Four of these stand between the frame of a 37 g quadcopter and its flight board, whose gyroscope must be kept from knocks and the motors' high-pitched noise, while software filters out slower shake; that makes 120,000 a year. Measured up from the frame's post, which has a flat top 4.2 mm across, the 1 mm board lies from 1.3 to 2.3 mm with a 3.0 mm hole, and a 1.4 mm screw runs down the middle with its 3.2 mm washer head stopping at 3.8 mm. The board weighs about 3 g, and in a fall at 300 g each corner takes some 2.2 N, up, down or sideways, in a dry room.

The board must touch neither screw nor post, so a soft ring has to fill its hole and bear on both faces. Silicone of 50 Shore A does that, and can be stretched through the hole. It is compression moulded.

The waist is 3.0 mm across and 1 mm long, to match hole and board. Lips 4.3 mm across overlap the board by 0.65 mm all round, 1.3 mm thick below and 1.7 mm above. That makes 4.0 mm in all, so the screw's head squeezes the ring by 0.2 mm, or 5 %, and it cannot rattle. A 1.5 mm bore clears the screw.

The outer edges are rounded by 0.5 mm. This leaves end faces 3.3 mm across, about the size of the screw's washer, and helps the lip to enter the hole.

CAD program (build123d, mm):

```python
"""Grommet. Its waist sits in the flight board; z = 0 on the post."""

from build123d import *

POST_TOP = 12.2
GROMMET_D, GROMMET_WAIST, GROMMET_BORE, GROMMET_TOP = 4.3, 3, 1.5, 16
GROMMET_SQUEEZE = 0.2  # by the screw's head
BOARD_Z, BOARD_T = 13.5, 1

under, over, top = BOARD_Z - POST_TOP, BOARD_Z + BOARD_T - POST_TOP, GROMMET_TOP + GROMMET_SQUEEZE - POST_TOP
with BuildPart() as grommet:
    with BuildSketch(Plane.XZ) as outline:
        Polygon((GROMMET_BORE / 2, 0), (GROMMET_D / 2, 0), (GROMMET_D / 2, under), (GROMMET_WAIST / 2, under), (GROMMET_WAIST / 2, over), (GROMMET_D / 2, over),
                (GROMMET_D / 2, top), (GROMMET_BORE / 2, top), align=None)
        fillet([outline.vertices().sort_by_distance((GROMMET_D / 2, z))[0] for z in (0, top)], 0.5)
    revolve(axis=Axis.Z)

result = grommet.part
```
